Two bearings sit one inside the other at the end of a hollow journal in a robot's wrist, and one part has to keep both in place.
- Journal end: 40 outside, 16 bore, three M3 threads on a 28 mm circle.
- On it: a 40 × 52 × 7 bearing, flush with the end. Its inner ring is 43.6 across; the outer ring must turn freely.
- In it: an 8 × 16 × 5 bearing, also flush. Its outer ring is to be held. A 10.5 mm spacer turns with the shaft in its middle.
- A belt pulley turns 8 mm beyond the journal's end.
- Load: about 15 N of gear thrust, outward.
- Inside a closed housing. Sixty a year.

Both bearings end flush with the journal, so a flat ring can hold them together. It is laser-cut from 2 mm mild steel and zinc-plated.

Its two diameters follow from what may and may not be touched. The outside is 42.5 mm. A plate of 43.5 mm would cover nearly all of the large bearing's inner ring and, if dead centred, stop just short of the part that turns. But M3 screws in 3.4 mm holes let the plate sit 0.2 mm off centre; it would then reach 0.15 mm past the inner ring and could rub on the outer one. At 42.5 mm it stays 0.35 mm inside the inner ring's edge at worst, and still covers the ring by 1 mm. The hole is 13 mm: it overlaps the small bearing's outer ring by 1.5 mm all round and clears the turning spacer by 1.25 mm.

Three 3.4 mm holes take M3 screws. With 15 N of thrust their strength is no question. Height is what counts: 2 mm of plate and 3 mm of screw head leave 3 mm to the pulley.

The model, in OpenSCAD:

```openscad
// Bearing keeper. Holds the wrist bearing on its journal, and the pinion's bearings in it against the gears' thrust.

$fn = 96;

eps = 0.01;

clear_3 = 3.4;
keeper = [42.5, 13, 2];
keeper_pcd = 28;
keeper_bolts = 3;

module drill(d, depth) {
    translate([0, 0, -eps])
        cylinder(d = d, h = depth + 2 * eps);
}

difference() {
    cylinder(d = keeper[0], h = keeper[2]);
    drill(keeper[1], keeper[2]);
    for (k = [0 : keeper_bolts - 1])
        rotate([0, 0, 360 * k / keeper_bolts])
            translate([keeper_pcd / 2, 0, 0])
                drill(clear_3, keeper[2]);
}
```
